- Closes a small spring terminal on a toy's solar panel and gives the lead's fork a pin to click onto.
- Depths are from the frame's outer face, along the terminal's axis.
- 0 to 3.0 mm: guide bore, 2.95 mm.
- 3.0 to 6.6 mm: open gap. The fork, 0.3 mm thick with a throat of 2.82 mm, lies at 3.0 to 3.3 mm.
- 3.3 to 8.1 mm: coil spring, 3.5 mm inside, pressing the fork outward with 3 N.
- 8.1 to 9.3 mm: tight bore, 2.82 mm. Behind it a window 3.55 mm wide and 1.3 mm long.
- The factory fits it once; it must not come out when a child pulls a fork off.
- The frame round the bore is 7.2 mm across.
- Sun and splashes.
- 200,000 a year.

This is a head on a long pin that threads the spring and locks behind it. The pin is 2.85 mm thick: it slips through the guide, clears the coil by 0.3 mm all round and grips in the 2.82 mm bore. The fork's throat is 0.03 mm narrower than the pin, so it clicks on.

Barbs of 0.3 mm sit at 9.4 mm, 0.1 mm past the end of the tight bore. Their backs stand at 80° to the axis, nearly square, because the cap stays for good. Two mouldings can differ by 0.1 mm over this depth. With the barbs right at the bore's end, only the 0.05 mm slope of their backs would be to spare, and some caps wouldn't lock; with the play it is 0.15 mm. The tip, at 10.5 mm, has 0.1 mm left to the window's end at 10.6 mm. A slit 0.8 mm wide starts 4.5 mm below the head, so the fork sits on solid pin and can't pinch the prongs together. Passing the tight bore strains them by 3 × 0.60 × 0.32 / 4.9² = 2.4%, once only, which ABS bears; 0.60 mm is from the centroid of a prong's D-shaped section to its round side.

The head is 7.6 mm across, covers the end of the holder and has a rounded edge and a shallow slot. It is injection moulded lying in the parting, with slit and slot along the pull.

CAD program (CadQuery, mm):

```python
"""Terminal cap. Its pin threads the spring for good, and the lead's fork clicks over it."""

import math
import cadquery as cq

HOLE = 3.2
TIGHT = 0.05  # takes the shake out of a peg, which its barbs hold
PEG = HOLE + TIGHT
PEG_BODY, PEG_SLOT, FINE_SLOT, PRONG_L = 4.2, 1, 0.8, 6
BARB = 0.3
BARB_L = 1.1
BARB_BACK = 62  # degrees to the axis, for pegs that pull out again; this cap has 80 and stays
DRAFT = 0.6
LEAN = math.tan(math.radians(DRAFT))
FRAME_HALF = 18.4
TERMINAL_PIN_D = 2.85
TERMINAL_CATCH = 9.1
CATCH_PLAY = 0.1  # from the tight bore's end to the barbs: two mouldings can differ by so much
TERMINAL_CAP_D = 7.6


def turned(outline):
    """A round solid along z from its (radius, z) outline."""
    points = [(0, outline[0][1]), *outline, (0, outline[-1][1])]
    return cq.Workplane("XZ").polyline(points).close().revolve(360, (0, 0, 0), (0, 1, 0))


def barbed(grip, d=PEG, barb=BARB, back=BARB_BACK):
    """A peg's end below z = 0, with a barb toward +x and -x."""
    r, tip, lead, inset, ramp = d / 2, -grip - BARB_L, 0.48, 0.03, barb / math.tan(math.radians(back))
    ridge = turned([(r - inset - lead, tip), (r - inset, tip + 0.75), (r - inset, -grip - ramp), (r - inset - 1.4 * barb, 0.4 * ramp - grip)])
    return (
        turned([(r - lead, tip), (r, tip + 0.75), (r, 0)])
        .union(ridge.translate((barb + inset, 0, 0)))
        .union(ridge.translate((-barb - inset, 0, 0)))
    )


def slit(grip, length=PRONG_L, width=PEG_SLOT):
    """What parts a barbed end into two prongs, from its tip up."""
    tip, top = -grip - BARB_L, width / 2
    foot = top + length * LEAN
    return (
        cq.Workplane("XZ")
        .polyline([(-foot, tip), (foot, tip), (top, tip + length), (-top, tip + length)])
        .close()
        .extrude(PEG_BODY / 2 + 0.2, both=True)
    )


height, grip = 3.8, FRAME_HALF - TERMINAL_CATCH + CATCH_PLAY
groove = cq.Workplane("XY", origin=(0, 0, height)).rect(1, TERMINAL_CAP_D).extrude(-0.4)
cap = (
    cq.Workplane("XY")
    .circle(TERMINAL_CAP_D / 2)
    .extrude(height, taper=2)
    .faces(">Z")
    .edges()
    .fillet(1.2)
    .cut(groove)
    .union(barbed(grip, TERMINAL_PIN_D, back=80))
    .cut(slit(grip, width=FINE_SLOT))
)

result = cap
```
